A doll hangs in front of this visible mast, which also leads 18 control cords up into its back. From the centre of the mast's foot, the lowest 8 mm sit in a 12 mm clamp with a 2.9 mm peg at the rear, 4.1 mm up. The other end enters a 12.15 mm socket, level, 118 mm up, and stops 32 mm in front; a 2 mm cross pin passes at 28.5 mm. Inside, a 10.8 mm sleeve, glued into the lowest 18 mm, turns the cords upward and keeps them off the tube's edges; a 10.8 mm plug, held by the cross pin alone, guides them out of the other end. Cords arrive level at 12.6 mm height: six pairs from the front 100° of arc, and one each from the rear and from 7° behind either side. With all motors stalled they press 270 N along the mast, about 4 mm inside its bend, and pull it 115 N forward where they enter; a 2 N push can come 154 mm above the cords. Make 100 a year.

The cords need a smooth, wide bore and the mast should look slim. A 12 × 0.5 mm tube of annealed 304 gives an 11 mm bore. It has one bend of R20, made over a mandrel because the wall is thin for that radius.

In the full section, 270 N gives 270/18 = 15 MPa, and its 4 mm offset adds 270 × 4/50 = 22 MPa. The plug turns eight of the nine pairs upward, so they press it both back and up with 270 × 8/9 = 240 N, together 240 × √2 = 340 N. The cross pin hands this on to its two holes in the tube, which bear at most 340/(2 × 2 × 0.5) = 170 MPa; annealed 304 yields at about 205 MPa.

The weakest section is at the cord windows. One notch, 4 mm high, opens the front for six pairs; three round holes of 2.6 to 3 mm serve the others. About 53 mm⁴ of second moment is left there, so the push gives 2 × 154 × 5.2/53 = 30 MPa. The forward pull adds at most 115 × 2 × 5.2/53 = 23 MPa at the windows' lower edge, 2 mm below the cords. All the windows lie above the clamp.

Peg and pin holes fix the tube's direction. Two fine grooves, 0.15 mm deep, run up the front as decoration.

CAD program (FreeCAD, mm):

```python
"""Support tube. Origin at its foot. Two seams run up its front; they end at the bend"""

import math
import FreeCAD as App
import Part
from FreeCAD import Vector

PLATE = 2
SERVO_Z, DECK_Z = 52, 72  # undersides
SERVO_TOP = SERVO_Z + PLATE
LEAD_IN = 0.3
SERVO_CROWN = 11
DRUM_Z = SERVO_TOP + SERVO_CROWN + 0.3
DRUM_GROOVE = 1
DRUM_GROOVES = (0.9, 3.7)
TENDON_Z = DRUM_Z + (sum(DRUM_GROOVES) + DRUM_GROOVE) / 2
MAST_Y, TUBE_D, TUBE_WALL, TUBE_BEND, TUBE_Z, TUBE_FOOT_Z = 8, 12, 0.5, 20, 173.5, 55.5
CROSS_PIN = 2
TUBE_LINE_X, TUBE_LINE_DEPTH = 2.7, 0.15  # two seams up the tube's front
TUBE_NOTCH, TUBE_WINDOWS = (4, 2.5), {7: 2.6, 90: 3, 173: 2.6}  # the tendons enter here: the front notch's width and its bottom from the axis; degrees round the tube, diameter
CAP_SCREW_Z = 5.6
CAP_PEG_D = 3
DOLL_Y = -25
TUBE_END = 1
TUBE_PIN_Y = 4.5


def polar(r, degrees):
    return r * math.cos(math.radians(degrees)), r * math.sin(math.radians(degrees))


def bore(d, mouth, bottom):
    """A round hole's cutter."""
    mouth, bottom = Vector(*mouth), Vector(*bottom)
    return Part.makeCylinder(d / 2, (bottom - mouth).Length, mouth, bottom - mouth)


def mast(r):
    """A round bar along the mast's path: up, round the bend and forward."""
    bend_z = TUBE_Z - TUBE_FOOT_Z - TUBE_BEND
    centre, axis = Vector(0, -TUBE_BEND, bend_z), Vector(1, 0, 0)
    foot = Part.Face(Part.Wire(Part.makeCircle(r)))
    bend = foot.translated(Vector(0, 0, bend_z))
    arm = bend.rotated(centre, axis, 90)
    return foot.extrude(Vector(0, 0, bend_z)).multiFuse([
        bend.revolve(centre, axis, 90),
        arm.extrude(Vector(0, end_y + TUBE_BEND, 0)),
    ]).removeSplitter()


def tube_line():
    """The bottom of a seam's vee."""
    return TUBE_LINE_X, TUBE_LINE_DEPTH - math.sqrt((TUBE_D / 2) ** 2 - TUBE_LINE_X ** 2)


window, key, top, reach = TENDON_Z - TUBE_FOOT_Z, SERVO_TOP + CAP_SCREW_Z - TUBE_FOOT_Z, TUBE_Z - TUBE_FOOT_Z, DOLL_Y + TUBE_PIN_Y - MAST_Y
end_y = DOLL_Y + TUBE_END - MAST_Y

tube = mast(TUBE_D / 2).cut(mast(TUBE_D / 2 - TUBE_WALL))
rims = [
    e for e in tube.Edges
    if isinstance(e.Curve, Part.Circle)
    and abs(e.Curve.Radius - TUBE_D / 2) < 1e-4
    and (abs(e.Curve.Center.z) < 1e-4 or abs(e.Curve.Center.y - end_y) < 1e-4)
]
tube = tube.makeChamfer(LEAD_IN, rims)

cuts = []
line_x, line_y = tube_line()
for x in (line_x, -line_x):
    z = DECK_Z - TUBE_FOOT_Z
    vee = Part.makePolygon([
        Vector(x, line_y, z),
        Vector(x - 1, line_y - 1, z),
        Vector(x + 1, line_y - 1, z),
        Vector(x, line_y, z),
    ])
    cuts.append(Part.Face(vee).extrude(Vector(0, 0, TUBE_Z - TUBE_BEND - DECK_Z)))

# the front notch, open to the front and round at its bottom
r = TUBE_NOTCH[0] / 2
a = Vector(-TUBE_D, -TUBE_D, window - r)
b = Vector(-TUBE_D, -TUBE_NOTCH[1] - r, window - r)
c = Vector(-TUBE_D, -TUBE_NOTCH[1], window)
d = Vector(-TUBE_D, -TUBE_NOTCH[1] - r, window + r)
e = Vector(-TUBE_D, -TUBE_D, window + r)
notch = Part.Wire([
    Part.LineSegment(a, b).toShape(),
    Part.Arc(b, c, d).toShape(),
    Part.LineSegment(d, e).toShape(),
    Part.LineSegment(e, a).toShape(),
])
cuts.append(Part.Face(notch).extrude(Vector(2 * TUBE_D, 0, 0)))

for angle, diameter in TUBE_WINDOWS.items():
    cuts.append(bore(diameter, (*polar(TUBE_D, angle), window), (0, 0, window)))
cuts.append(bore(CAP_PEG_D, (0, TUBE_D, key), (0, 0, key)))
cuts.append(bore(CROSS_PIN, (TUBE_D, reach, top), (-TUBE_D, reach, top)))

for cutter in cuts:
    tube = tube.cut(cutter)

result = tube
Part.show(result)
```
